The deck carries everything above the base of a bench screwdriving robot. Datum: middle of the machine, x right, y rearward, mm.

- Side frames below: x ±301.5, 15 wide; M6 threads at y −175, 0, 160, 338.
- Table beds above, centred on x ±165. From each centre: M5 screws at −34 and 52, y −108, 100, 315; 5 mm dowels at −34, y −140, 280; sensor lead at −34, y −18.5; 57 mm square motor hanging through at +28, y −150, its socket reaching y −117.
- Uprights: M8 screws from below, x ±319, y 198, 237, 294, 309; pins at x ±309.5, 5 mm at y 217.5, 3 mm at y 301.5.
- Posts, M6 from below: (±72, 51), (±72, 235). Spacers, M4: (±268, 342). Earth, M4: (113, 322).
- Cables rise at x ±(252–293), y 250–296, and (0, 275).
- The housing is lowered over the plate, its sides at x ±333. Its touchscreen passes y −197 at x ±107, its emergency stop's contacts y −197 at x 267–287.
- Load: 600 N on either bed.
- 300 a year.

Everything that must stay aligned stands on this one part, so I make it a single 12 mm plate of 6061, laser cut, with the holes drilled and the pin holes reamed. Twelve millimetres gives the M5 bed screws their 8 mm of engaged thread without inserts, and room to sink the M6 heads 6.5 mm.

The plate is 664 × 545 mm, which leaves 1 mm to each side of the housing. A notch 30 mm deep and 224 mm wide in the front edge gives the touchscreen room; without it, only 2 mm would be left. The emergency stop's contacts would pass the plain edge with the same 2 mm, and a knock could loosen them. A second notch, 10 mm deep from x 262 to 292, therefore leaves them 12 mm behind and 5 mm at either side. Openings of 72 × 67 mm let each motor down with its socket. The left one runs into the touchscreen's notch, which leaves a tongue 13 mm wide in front of that motor.

Two larger openings in the middle save about 1.5 kg, and the rear one also passes the lead at (0, 275). Where both cut the plate, 155 mm of it remains, but the 35 mm strip behind the notch hangs by a 13 mm neck beside the left motor, so I count only 120 mm. At the rear opening's side, 50 mm out, 600 N on one bed gives 600 × 129 / 588 × 344 = 45.3 N m, and 45,300 / (120 × 12² / 6) = 16 MPa, which is little for 6061.

The part in CadQuery (millimetres):

```python
"""Deck."""

import cadquery as cq

SIDES = (-1, 1)
CLEARANCE = {6: 6.6, 8: 9.0}
COUNTERBORE = {6: (11, 6.5)}
LEAD_IN = 0.4
TIGHT = -0.02
TOP_SCREWS = [(s * 268, 342) for s in SIDES]
DECK_X, DECK_Y, DECK_Z = 332, (-195, 350), (110, 122)
FRAME_X = 301.5
FRAME_SCREW_Y = (-175, 0, 160, 338)
CABLE_WINDOW = ((252, 293), (250, 296))
EARTH = (113, 322)
STATION_X = 165
BED_SCREWS = [(x, y) for x in (-34, 52) for y in (-108, 100, 315)]
BED_DOWELS = [(-34, -140), (-34, 280)]
Y_BELT = (28, -150)
Y_SENSOR = (-34, -18.5)
POSTS = [(s * 72, y) for s in SIDES for y in (51, 235)]
UPRIGHT_X = 302
UPRIGHT_Y = 180
UPRIGHT_FOOT_BOLTS = [(17, y) for y in (18, 57, 114, 129)]
UPRIGHT_FOOT_DOWELS = [(7.5, y) for y in (37.5, 121.5)]
DIAMOND_SHANK = 3


def on_stations(points):
    return [(s * STATION_X + x, y) for s in SIDES for x, y in points]


def on_uprights(points):
    return [(s * (UPRIGHT_X + x), UPRIGHT_Y + y) for s in SIDES for x, y in points]


def about(size, middle=0.0):
    return (middle - size / 2, middle + size / 2)


def slab(x, y, z, r):
    """A block between limits, its upright edges rounded."""
    return (
        cq.Workplane("XY", origin=(sum(x) / 2, sum(y) / 2, z[0]))
        .rect(abs(x[1] - x[0]), y[1] - y[0])
        .extrude(z[1] - z[0])
        .edges("|Z")
        .fillet(r)
    )


DECK_DOWELS = on_stations(BED_DOWELS) + on_uprights(UPRIGHT_FOOT_DOWELS[:1])
DIAMOND_PINS = on_uprights(UPRIGHT_FOOT_DOWELS[1:])

top, t = DECK_Z[1], DECK_Z[1] - DECK_Z[0]
front, rear = DECK_Y

# the front edge has a notch for the touchscreen and one for the emergency stop's contacts
deck = (
    cq.Workplane("XY", origin=(0, 0, top))
    .polyline([
        (-DECK_X, front), (-112, front), (-112, front + 30), (112, front + 30), (112, front),
        (262, front), (262, front + 10), (292, front + 10), (292, front),
        (DECK_X, front), (DECK_X, rear), (-DECK_X, rear),
    ])
    .close()
    .extrude(-t)
    .edges("|Z").filter(lambda e: abs(e.Center().y - (front + 30)) < 1).fillet(10)
    .edges("|Z").filter(lambda e: e.Center().y < front + 15 or e.Center().y > rear - 1).fillet(4)
)

deck = deck.cut(slab(about(176), (-130, 10), DECK_Z, 12))
deck = deck.cut(slab(about(100), (85, 305), DECK_Z, 12))
for x, y in on_stations([Y_BELT]):
    deck = deck.cut(slab(about(72, x), (y - 32, y + 35), DECK_Z, 7))
for s in SIDES:
    deck = deck.cut(slab([s * x for x in CABLE_WINDOW[0]], CABLE_WINDOW[1], DECK_Z, 8))

# the workplane is still the deck's top face
deck = (
    deck
    .pushPoints(on_stations(BED_SCREWS)).hole(5)
    .pushPoints(on_stations([Y_SENSOR])).hole(9)
    .pushPoints([(s * FRAME_X, y) for s in SIDES for y in FRAME_SCREW_Y])
    .cboreHole(CLEARANCE[6], *COUNTERBORE[6])
    .pushPoints(POSTS).hole(CLEARANCE[6])
    .pushPoints(TOP_SCREWS).hole(4)
    .pushPoints(on_uprights(UPRIGHT_FOOT_BOLTS)).hole(CLEARANCE[8])
    .pushPoints(DECK_DOWELS).cskHole(5 + TIGHT, 5 + TIGHT + 2 * LEAD_IN, 90)
    .pushPoints(DIAMOND_PINS).cskHole(DIAMOND_SHANK + TIGHT, DIAMOND_SHANK + TIGHT + 2 * LEAD_IN, 90)
    .pushPoints([EARTH]).hole(4)
)

result = deck
```
